A flameproof steel shell has corrugated side walls and an arched roof and floor. This part closes the open ends of a wall's ribs and joins the wall to the arch.

Distances are from the shell's upright centre plane, and lengthwise from mid-length.

- Wall: 5 mm sheet, valleys at 380, crests out to 482, 25 ribs 38 wide at 80 pitch, the last ones centred at ±960 lengthwise. It meets one face of the part.
- Arch: 8 mm plate, meeting the other face at 398 to 404.
- End flanges: at ±1,045 lengthwise, their sides spanning 380 to 460. All joints must be pressure-tight.
- On the upper ones, lifting lugs 22 thick stand at ±880, with feet out to 495 and 23 kN each.
- At the 10 bar test the arch pulls away from the wall with about 400 N per mm of length.
- The shell may be 1,100 wide overall.
- 800 a year.

The arch pulls along a line that crosses the wall's metal only at the rib webs, up to 47 mm apart, so the strip has to bridge from web to web. At 15 mm thick, a band 30 wide carries 400 × 47² / 8 = 110 N m at about 100 MPa. The longest span is at each end, 68.5 mm from the last web to the flange. There the band carries 400 × 68.5² / 8 = 235 N m at about 210 MPa, which still suits S355, with its yield point of 355 MPa.

It is a flat piece cut from plate, 2,090 long and 120 wide, from 375 to 495. That leaves 13 mm outside the crests for the weld bead, and carries a lifting lug's foot right out to its edge.

The flange is only 80 wide. Over the last 55 mm both edges therefore slant in to 380 and 460, flush with the flange. A square end would leave a notch in the weld at each corner, where a pressure shell tends to crack. The strip is the same end for end, so one blank serves all four places.

The model, in build123d:

```python
"""Closing strip. Its inner edge lies along y = 0, which is 375 from the shell's centre plane; z = 0 is the middle of its thickness."""

from build123d import *

SHELL_HALF = 1045
WALL_Y = 380
STRIP_Y, STRIP_W, STRIP_T, STRIP_TAPER = 375, 120, 15, 55
FLANGE_Y = 460

# Both edges run out flush with the end flange, so that no notch lies in the weld
end = [(SHELL_HALF - STRIP_TAPER, 0), (SHELL_HALF, WALL_Y - STRIP_Y), (SHELL_HALF, FLANGE_Y - STRIP_Y), (SHELL_HALF - STRIP_TAPER, STRIP_W)]
with BuildPart() as part:
    with BuildSketch():
        Polygon(*end, *[(-x, y) for x, y in end[::-1]], align=None)
    extrude(amount=STRIP_T / 2, both=True)

result = part.part
```
